One end of a gripper's 7 bar air cylinder needs a removable closure, 600 a year, that also stops the piston, which arrives with 236 N. Let z = 0 be the face that the piston's 12 mm boss meets: the housing's bore is 22.8 mm up to z = 2.8, opens by a cone at 30° to the axis to 23.8 mm at z = 3.7, and a flat spiral retaining ring of 21.2 mm inside diameter lies at z = 4.2. An air port breaks into the bore up to z = 0.55, and a 20 x 1.5 mm O-ring must seal above it.

Pressure pushes outward with 0.7 × 408 = 286 N, and the ring takes it on the rim. As a disc 4.2 mm thick, the cap sees only about 6 MPa from it. The rim sees more, as the O-ring's groove leaves it 1.4 mm thick: if the ring bears only at the rim's edge, 1.66 mm out from the groove's floor, the moment is 286 × 1.66 = 475 N mm, and over the 64 mm round that floor this gives about 23 MPa. 6061-T6 yields at some 240 MPa, so it is ample and the ring's position sets the thickness.

The conical rim rests on the housing's cone, which keeps the cap from dropping into the cylinder before the ring is in. Below it, a 22.7 mm spigot carries the O-ring. Its groove starts at z = 0.8, just above the air port, and is 20.4 mm across, which squeezes the ring by 20 per cent. That is right for a seal that does not slide.

Seat, spigot and groove are turned in one chucking, so they share an axis. The outer face is turned last, an M3 hole at its centre is drilled and cut with a bottoming tap in the same chucking, and the part is anodised.

The M3 hole is there to remove the cap safely: with the ring out, a plain face would leave nothing to pull it by against the O-ring, and air let in to push it out could shoot it at someone. With the air let off first, a screw turned in by hand draws the cap out. The hole is threaded 2 mm deep, and its three full turns hold over 1 kN, against some tens of newtons of drag from the O-ring.

It is blind, so that no air leaks through it. Drilled 2.8 mm deep, it leaves 0.95 mm under the drill's point. Even a cap as thin as that all over would see only 6 × (4.2 / 0.95)² = 117 MPa from the air, about half the yield. The piston's boss is countersunk to 9.4 mm for a screw, so it lands well outside the hole.

The model, in build123d:

```python
"""Cap."""

from functools import cache
from math import radians, tan
from build123d import *

INCH = 25.4
HEIGHT = 49.25
LEAD = 0.3
PLAY = 0.1  # of the cap in the housing, on the diameter as cut; the anodised coats take up about half of it
BORE = 0.875 * INCH
CAP_BORE = 15 / 16 * INCH
CAP_SUNK = 1.75
PORT_BORE = 22.8
CAP_T, CAP_LAND = 4.2, 0.8
PULL_D, PULL_DEPTH, PULL_MOUTH = 3, 2, 3.5  # M3 x 0.5 in the outer face, for a screw that draws the cap out; drawn at the thread's outside diameter
PULL_CORE, PULL_DRILLED = 2.5, 2.8  # blind, so that no air leaks through
PULL_FLOOR = CAP_T - PULL_DRILLED - PULL_CORE / 2 / tan(radians(140 / 2))  # height of the drill's point
SEAT_ANGLE = 30
CAP_Z = HEIGHT - CAP_SUNK - CAP_T
SEAT_H, BORE_LEAD = ((wide - narrow) / 2 / tan(radians(SEAT_ANGLE)) for wide, narrow in ((CAP_BORE, PORT_BORE), (PORT_BORE, BORE)))
CORD, GROOVE_W = 1.5, 2
CAP_GROOVE = 20.4
CAP_SEAL_Z = CAP_LAND + GROOVE_W / 2
SEAT_Z = CAP_Z + CAP_LAND + GROOVE_W  # foot of the cap's seat


@cache
def make_cap():
    """A spigot with its seal groove under a conical rim, and a thread to pull it by; the inner face is z = 0."""
    rim, spigot, foot = (CAP_BORE - PLAY) / 2, (PORT_BORE - PLAY) / 2, SEAT_Z - CAP_Z
    with BuildPart() as cap:
        with BuildSketch(Plane.XZ):
            Polygon((0, 0), (spigot - LEAD, 0), (spigot, LEAD), (spigot, foot), (rim, foot + SEAT_H), (rim, CAP_T), (0, CAP_T), align=None)
            with Locations((CAP_GROOVE / 2, CAP_SEAL_Z)):
                Rectangle(CORD, GROOVE_W, align=(Align.MIN, Align.CENTER), mode=Mode.SUBTRACT)
            Polygon((0, PULL_FLOOR), (PULL_CORE / 2, CAP_T - PULL_DRILLED), (PULL_CORE / 2, CAP_T - PULL_DEPTH), (PULL_D / 2, CAP_T - PULL_DEPTH),
                    (PULL_D / 2, CAP_T - (PULL_MOUTH - PULL_D) / 2), (PULL_MOUTH / 2, CAP_T), (0, CAP_T), align=None, mode=Mode.SUBTRACT)
        revolve(axis=Axis.Z)
    return cap.part


result = make_cap()
```
